- A spinning disc on a spraying drone breaks liquid into droplets. This part gives it a second layer, so liquid leaves from two edges.
- It joins permanently to the disc: acetal, 70 mm across, with 24 radial vanes from 22 to 34.4 mm radius. Their flat tops are the datum.
- Liquid falls from above in a 3.5 mm stream, 24 mm from the axis, and must land on the lower disc.
- A fixed guard lies 4 mm above the datum.
- Speed: up to 14,000 rpm.
- Pesticides, fertiliser, rinsing water.
- Quantity: 20,000 a year.

The ring has to be welded to an acetal disc, so it is acetal too. Moulding gives it an even section, which matters for balance at this speed.

The stream's outer edge is 25.75 mm from the axis. I put the ring's inner edge at 27 mm, so liquid drops past it onto the disc and then runs out between the vanes. The outer edge matches the disc at 70 mm.

The underside is flat, to touch all 24 vanes. The ring is 2 mm thick inside and 1.5 mm at the rim, which leaves 2 mm to the fixed guard.

At 14,000 rpm the rim moves at 51 m/s. Hoop stress is density times speed squared, 1,410 × 51² = 3.7 MPa, far below what acetal bears.

The model, in OpenSCAD:

```openscad
// Disc ring. The vanes' flat tops, on which it lies, are at z = -360; z points up.

$fn = 192;

DISC_D = 70;
DISC_Z = -365;

translate([0, 0, DISC_Z + 5])
    rotate_extrude()
        polygon([[27, 0], [DISC_D / 2, 0], [DISC_D / 2 - 0.1, 1.5], [27.1, 2]]);
```
